Eleven cables, 5 to 9 mm thick, rise side by side inside a cabinet, ten of them through an opening 170 mm wide and 60 mm deep in its top, and each must be held there so that its weight and any tug stay off the terminals below. With the datum midway between two steel bars under the top, the bars' facing sides stand at ±133 mm and reach 16 mm down, and the holder has to bridge them inside the opening's outline without blocking it. Nothing moves, the cabinet stands indoors, and 50 holders are needed a year.

A flat strip on edge blocks least of the opening: 3 mm of its 60 mm depth. It is 266 mm long, to reach from bar to bar, and is welded to both, so S235 suits it.

Cable ties need something to go round. Fifteen upright slots, 4 × 10 mm at 16 mm pitch, leave fourteen webs 12 mm wide, and a tie loops through two neighbouring slots to hold a cable against the web between them. That serves eleven cables with three places spare, and the pitch leaves room between cables of 9 mm.

The strip is 22 mm high, which leaves 6 mm of steel above and below each slot. Outline and slots are cut by laser in one pass, with no bend or thread.

The model, in CadQuery:

```python
"""Tie bar."""

import cadquery as cq

BEARER_W = 40
TIE_SLOT_L, TIE_SLOT_W, TIE_PITCH = 10, 4, 16  # for cable ties
TIE_BAR_H = 22
TIE_BAR_T = 3
TIE_BAR_SLOTS = 15
LUG_X = 153

# A cable is tied to the web between two slots.
result = (
    cq.Workplane("XZ")
    .rect(2 * LUG_X - BEARER_W, TIE_BAR_H)
    .extrude(-TIE_BAR_T)
    .rarray(TIE_PITCH, 1, TIE_BAR_SLOTS, 1)
    .slot2D(TIE_SLOT_L, TIE_SLOT_W, 90)
    .cutBlind(-TIE_BAR_T)
)
```
